- Carries the output bearing and the gear motor of a robot joint, and holds their axes at the right distance. Datum: output axis; z = 0 is the plane on which motor and posts bear, Z outward.
- Bearing 20 x 32 x 7, between z = 0 and 7; its outer ring must slide.
- Motor, Ø32, axis at x = -34.8: pilot Ø16, two M3 screws at y = ±13.
- Four 8 mm square posts from below at (±22, ±20), with Ø5.98 spigots 3.5 mm long, tapped M4. Their button heads are 2.2 mm high.
- A bearing bridge stands on the outer face, on two 4 mm dowels at (-28.8, ±16.5), and shares the motor's screws. The dowel at y = 16.5 is longer and is also the joint's end stop: it takes up to 300 N between z = 25 and 28.
- A gear of 28.8 mm radius turns above z = 7.5.
- Housing inside: a circle of R40 with two of R29 at x = ±24.5.
- Gear force up to 380 N, motor reaction 2.6 N m.
- 300 a year.

The gears mesh well only if the bearing seat and the motor's pilot keep their 34.8 mm. So the plate is milled from 6061-T6, and both are finished in one set-up with the holes of posts and dowels.

It is 8 mm thick. The seat is Ø32.02 and 7 mm deep, so the outer ring slides, and a 1 mm lip with a Ø29 opening backs it. Beyond x = ±17.95 the inner face is stepped back by 1 mm. Each post lies against this step with 0.05 mm of play and can't turn when its screw is tightened.

The post holes are Ø6 for the spigots, with counterbores 2.5 mm deep: the gear passes over the heads, so they must lie below the face. The dowel holes are reamed to 3.99 mm and grip their dowels.

The outline follows the posts, with a lobe of R17.5 round the motor. Three waists of R14 trim it and leave 5 mm of wall beside the bearing.

The part in build123d (millimetres):

```python
"""Drive plate. Its inner face is at z = 0 here, so the plane on which motor and posts bear is at z = 1."""

import math
from build123d import *

SHELL_R = 42
BEARING_D = 32
BEARING_W = 7
FRONT_SEAT_D = BEARING_D + 0.02
REAR_SEAT_D = BEARING_D - 0.02
FRAME_T, FRAME_LIP_D, FRAME_CORNER, FRAME_WAIST_R, FRAME_WAIST_AT = 8, 29, 6, 14, 35  # frame plates
MOTOR_WAY_R = 15.5  # for a plate without a motor; not used here
POST = 8
POST_X = 22
POST_Y = 20
POST_SINK = 2.5
SPIGOT_D = 6
FRAME_STEP, FRAME_STEP_X = 1, POST_X - POST / 2 - 0.05  # a step on each plate's inner face keeps the posts from turning
POSTS = [(sx * POST_X, sy * POST_Y) for sx in (1, -1) for sy in (1, -1)]
SINK = {2: (2.4, 4.2, 2.2), 2.5: (2.7, 5.4, 1.6), 3: (3.4, 6, 3.2), 4: (4.5, 8, 4.2)}  # thread: clearance hole, counterbore, its depth
LEAD_IN = 0.4
PILOT_PLAY = 0.05
MODULE = 0.8
PINION_TEETH = 17
WHEEL_TEETH = 70
GEAR_CENTRES = MODULE * (PINION_TEETH + WHEEL_TEETH) / 2
BRIDGE_DOWEL = (6, 16.5)
BRIDGE_DOWEL_SEAT = 3.99  # reamed under size, so that the plate holds its dowels
BRIDGE_DOWELS = [BRIDGE_DOWEL, (BRIDGE_DOWEL[0], -BRIDGE_DOWEL[1])]
JOINT_MOTOR = dict(d=32, gear=40, can_d=27.7, can=36, encoder=10, boss=16, pcd=26, thread=3, shaft=6, out=18, screws=(90, 270))  # its two screws hold the bridge too
DISC_D = 82
DOWN = (Align.CENTER, Align.CENTER, Align.MAX)
CUT = Mode.SUBTRACT


def block(x, y, z, mode=Mode.ADD):
    """A block between limits, in the open part."""
    with Locations((sum(x) / 2, sum(y) / 2, sum(z) / 2)):
        Box(*(abs(b - a) for a, b in (x, y, z)), mode=mode)


def polar(r, angle):
    return r * math.cos(math.radians(angle)), r * math.sin(math.radians(angle))


def ring_of(pcd, start=45):
    return [polar(pcd / 2, start + 90 * k) for k in range(4)]


def motor_screws(motor):
    return [polar(motor["pcd"] / 2, angle) for angle in motor["screws"]]


def bore(d, depth):
    """A flat-bottomed hole under each open location."""
    Cylinder(d / 2, depth, align=DOWN, mode=CUT)


def turned(outline):
    """A solid of revolution about Z from (radius, z) corners."""
    with BuildPart() as piece:
        with BuildSketch(Plane.XZ):
            with BuildLine():
                Polyline(*outline, close=True)
            make_face()
        revolve(axis=Axis.Z)
    return piece.part


def frame_outline(motor):
    with BuildSketch() as outline:
        RectangleRounded(2 * (POST_X + FRAME_CORNER), 2 * (POST_Y + FRAME_CORNER), FRAME_CORNER)
        with Locations(*ring_of(2 * FRAME_WAIST_AT, 0)[:2], (0, -FRAME_WAIST_AT)):
            Circle(FRAME_WAIST_R, mode=CUT)
        if not motor:
            with Locations((-GEAR_CENTRES, 0)):
                Circle(MOTOR_WAY_R, mode=CUT)
        else:
            r, corner, centre = JOINT_MOTOR["d"] / 2 + 1.5, Vector(-POST_X, POST_Y), Vector(-GEAR_CENTRES, 0)
            reach = corner - centre
            out = Vector(*polar(1, math.degrees(math.atan2(reach.Y, reach.X) + math.acos((r - FRAME_CORNER) / reach.length))))
            flank = [corner, corner + out * FRAME_CORNER, centre + out * r]  # tangent from the corner to the motor's lobe
            Polygon(*flank, *[(p.X, -p.Y) for p in flank[::-1]], align=None)
            with Locations(centre):
                Circle(r)
    return outline.sketch


def bearing_seat(front):
    """Seat of a 6804 under the open location, with a lip for its outer ring and a lead-in."""
    r = (FRONT_SEAT_D if front else REAR_SEAT_D) / 2
    add(turned([(0, 0), (r + LEAD_IN, 0), (r, -LEAD_IN), (r, -BEARING_W), (FRAME_LIP_D / 2, -BEARING_W), (FRAME_LIP_D / 2, -FRAME_T), (0, -FRAME_T)]), mode=CUT)


def motor_seat(motor):
    """Pilot and the bridge's two dowel holes under the open location."""
    bore(motor["boss"] + PILOT_PLAY, FRAME_T)
    with Locations(*BRIDGE_DOWELS):
        bore(BRIDGE_DOWEL_SEAT, FRAME_T)


BRIDGE_SCREWS = motor_screws(JOINT_MOTOR)
motor = True

with BuildPart() as plate:
    extrude(frame_outline(motor), FRAME_T)
    for s in (1, -1):
        block((s * FRAME_STEP_X, s * DISC_D), (-SHELL_R, SHELL_R), (0, FRAME_STEP), CUT)
    with Locations((0, 0, FRAME_T)):
        bearing_seat(front=motor)
        with Locations(*POSTS):
            CounterBoreHole(SPIGOT_D / 2, SINK[4][1] / 2, POST_SINK)
        if motor:
            with Locations((-GEAR_CENTRES, 0)):
                motor_seat(JOINT_MOTOR)
                with Locations(*BRIDGE_SCREWS):
                    bore(SINK[3][0], FRAME_T)

result = plate.part
```
